On the outside of a portable feeder's side plate stands a post, as a rest for a hand or a loose cable. Whatever holds it also holds one end of a spacer behind the plate.

- Plate: 8 mm thick, with a plain 4.5 mm hole.
- Spacer behind it: M4 thread, 11 mm deep, its end sunk 2 mm into the plate's inner side.
- The post stands at least 20 mm off the plate. A flat hook swings in a plane 25 mm off the plate and must pass clear.
- Load: 200 N from a hand, sideways at the tip.
- No sharp edges or projecting screw heads; it is hosed down.
- 200 a year.

A turned aluminium post, 15 mm across and 23 mm long, falls between the 20 mm asked for and the hook's plane at 25 mm.

One long M4 screw runs through a 4.5 mm bore and the plate into the spacer, so post and spacer share a fastening. A counterbore 8 mm wide and 4 mm deep hides the cap head flush with the tip. The screw then crosses 19 mm of post and 6 mm of plate, and a standard 35 mm screw leaves 10 mm in the 11 mm thread.

A hand's 200 N at the tip gives 4.6 N m. Over the foot's 6.5 mm radius, inside its chamfer, that adds about 710 N to the screw, well below what a tightened M4 holds, so the foot stays seated without a spigot. Both outer edges have a 1 mm chamfer for the hand.

The model, in FreeCAD:

```python
"""Rest post."""

import FreeCAD as App
import Part
from FreeCAD import Vector

CLEAR = {2.5: 2.9, 3: 3.4, 4: 4.5, 5: 5.5, 6: 6.6}
POST_D, POST_L = 15, 23


def hole(shape, z, d, depth):
    return shape.cut(Part.makeCylinder(d / 2, depth, Vector(0, 0, z - depth)))


post = Part.makeCylinder(POST_D / 2, POST_L)
post = post.makeChamfer(1, [e for e in post.Edges if isinstance(e.Curve, Part.Circle)])
post = hole(post, POST_L, CLEAR[4], POST_L)
post = hole(post, POST_L, 8, 4)

result = post
Part.show(result)
```
